Design the drive nut for a slide with a greased stainless Tr8 x 2 screw, 1,500 a year. It pushes the carriage with 230 N, or 400 N in a jam, and may add no more than 0.15 mm of play along the screw. The carriage offers a flat face square to the screw with two M3 threads 16 mm apart, level with the axis, and behind it a slot 11 mm wide and 41 mm long. Measured from the axis, the carriage's web is 5.5 mm above and a guide block 6 mm below. The nut has to settle sideways on the screw before it is fixed. At assembly it is already on the screw and passes through a 22.05 mm bore. It is the part meant to wear, and is replaced from the screw's free end.

Brass runs well on greased stainless steel and wears before the screw does. C360 also turns and threads cleanly, so barrel and thread are made in one chucking, and the flange is flatted and drilled afterwards.

The barrel is 10.2 mm in diameter, with 0.4 mm of room each side in the slot. The thread's 8.5 mm outer diameter leaves a wall of only 0.85 mm, and 0.7 mm at the end's countersink, which is the price of the narrow slot. Over a 15 mm length about six turns bear fully: 230 N on 6 x 22 mm² is 1.7 MPa. Play along the screw is 0.10 mm.

The flange is 21.6 mm across to pass the bore, and cut to 10.5 mm high to fit between web and block. Its 3.8 mm holes let the nut move 0.4 mm sideways and down; upward it has 0.25 mm before the flange meets the web. Countersinks at both ends lead the screw in.

The model, in build123d:

```python
"""Lead nut. The screw's axis is z, with the flange's free face at z = 0; up and down in the slide lie along x."""

import math
from build123d import *

LEAD = 2
NUT_MAJOR = 8.5
NUT_MINOR = 6
GROOVE_TIP = 0.65
FLANK = 15
NUT_D, NUT_L, NUT_SINK, FLANGE_D, FLANGE_W, FLANGE_T = 10.2, 15, 8.8, 21.6, 10.5, 2.5  # the flange passes the 22.05 mm bore
FLANGE_HOLE = 3.8
NUT_PITCH = 16
BELOW = (Align.CENTER, Align.CENTER, Align.MIN)


def groove_turns(root, mouth, start, end):
    """The turns of a trapezoidal groove along z, from its root diameter to past the crests."""
    flare = abs(mouth - root) / 2 * math.tan(math.radians(FLANK))
    with BuildPart() as turn:
        with BuildSketch(Plane.XZ):
            corners = [(root / 2, -GROOVE_TIP / 2), (mouth / 2, -GROOVE_TIP / 2 - flare), (mouth / 2, GROOVE_TIP / 2 + flare), (root / 2, GROOVE_TIP / 2)]
            Polygon(*(corners if mouth > root else corners[::-1]), align=None)
        sweep(path=Edge.make_helix(LEAD, LEAD, root / 2), is_frenet=True)
    return [Pos(0, 0, start + LEAD * i) * turn.part for i in range(math.ceil((end - start) / LEAD))]


with BuildPart() as p:
    with BuildSketch():
        Circle(FLANGE_D / 2)
        Rectangle(FLANGE_W, FLANGE_D, mode=Mode.INTERSECT)
        with GridLocations(0, NUT_PITCH, 1, 2):
            Circle(FLANGE_HOLE / 2, mode=Mode.SUBTRACT)
    extrude(amount=FLANGE_T)
    Cylinder(NUT_D / 2, NUT_L, align=BELOW)
    Cylinder(NUT_MINOR / 2, NUT_L, align=BELOW, mode=Mode.SUBTRACT)
    mouths = [e for e in p.edges().filter_by(GeomType.CIRCLE) if abs(e.radius - NUT_MINOR / 2) < 0.01]
    chamfer(mouths, (NUT_SINK - NUT_MINOR) / 2)
    add(groove_turns(NUT_MAJOR, NUT_MINOR - 0.4, -LEAD, NUT_L + LEAD), mode=Mode.SUBTRACT)

result = p.part
```
